- A rider's platform folds on two hinges at the front of a pallet truck. Each hinge pin, 20 mm thick, lies in two lugs, 82 mm between centres; this is the one nearer the truck's middle.
- Datum: the pin's axis; "ahead" is toward the rider.
- It stands at the side edge of a slot in a 12 mm front plate. The slot's floor is 40 mm below the axis, and the plate's outer face is 23 ahead.
- It also closes one side of a finger guard: a back plate 28 to 31 mm behind the axis, and a roof whose underside is 62 above.
- From 44 mm above the axis upward, the inner face of a plastic cover beside this part lies 19 ahead; leave no gap over 6 mm.
- The pin must neither turn nor wander, and is held at this lug.
- Load: 1.7 kN, pulling ahead.
- 600 a year.

One plate does two jobs here: it bears the pin's lightly loaded end and walls off the slot. The pin presses with only 1,700 / (20 × 12) = 7 MPa, so 12 mm S355, as thick as the front plate it is welded to, is ample. It is laser-cut, and the bore is finished after welding, in line with the other lug.

The foot stands on the slot's floor, 40 mm below the axis. The back edge is 30 mm behind the axis, where the guard's back plate meets it, and the top edge carries the roof at 62. Round the pin the nose reaches 34 mm ahead. Higher up the edge steps back to 14, which leaves 5 mm to the cover, too little for a finger.

A 5 mm hole runs level through lug and pin for a spring pin, which stops the hinge pin from turning or sliding.

The part in OpenSCAD (millimetres):

```openscad
// Inner hinge lug.

$fn = 96;

ROLL_PIN_D = 5;
DETENT_FACE = 30;
DETENT_H = 25;
PIN_S = 20;
LUG_T = 12;
SLOT_Z = 160;
COVER_SLOT_Z = 262;
HINGE_AT = [614, 200];
LUG_SHOULDER = [14, 40];
SLOT_REACH = [14, 4];
eps = 0.01;

function xy(c) = [c[0], c[1]];
function unit(v) = v / norm(v);

// The points of an arc of radius r that rounds the corner at.
function arc(before, at, after, r) =
    let (
        u = unit(before - at),
        v = unit(after - at),
        half = acos(u * v) / 2,
        reach = r / tan(half),
        centre = at + unit(u + v) * r / sin(half),
        from = at + u * reach - centre,
        to = at + v * reach - centre,
        start = atan2(from[1], from[0]),
        sweep = atan2(from[0] * to[1] - from[1] * to[0], from * to),
        steps = ceil($fn * abs(sweep) / 360)
    )
    [for (i = [0 : steps])
        let (a = start + sweep * i / steps)
        centre + r * [cos(a), sin(a)]];

// Sketches a polygon; a corner [x, y, radius] is rounded.
module outline(corners) {
    n = len(corners);
    polygon([for (k = [0 : n - 1])
        each len(corners[k]) < 3
            ? [corners[k]]
            : arc(xy(corners[(k + n - 1) % n]), xy(corners[k]),
                  xy(corners[(k + 1) % n]), corners[k][2])]);
}

// A hole along x right through a plate that lies in XZ, for a roll pin.
module cross_hole(diameter, reach = 45) {
    rotate([0, 90, 0])
        cylinder(d = diameter, h = 2 * reach, center = true);
}

HINGE_LUG = [
    [-DETENT_FACE, -DETENT_H / 2],
    [-16, SLOT_Z - HINGE_AT[1]],
    [25, SLOT_Z - HINGE_AT[1], 4],
    [34, -16, 10],
    [34, 14, 14]
];
SLOT_TOP = COVER_SLOT_Z - HINGE_AT[1];

difference() {
    rotate([90, 0, 0])
        difference() {
            linear_extrude(LUG_T, center = true)
                outline(concat(HINGE_LUG, [
                    [LUG_SHOULDER[0], LUG_SHOULDER[1], 10],
                    [SLOT_REACH[0], SLOT_TOP],
                    [-DETENT_FACE, SLOT_TOP]
                ]));
            cylinder(d = PIN_S, h = LUG_T + 2 * eps, center = true);
        }
    cross_hole(ROLL_PIN_D);
}
```
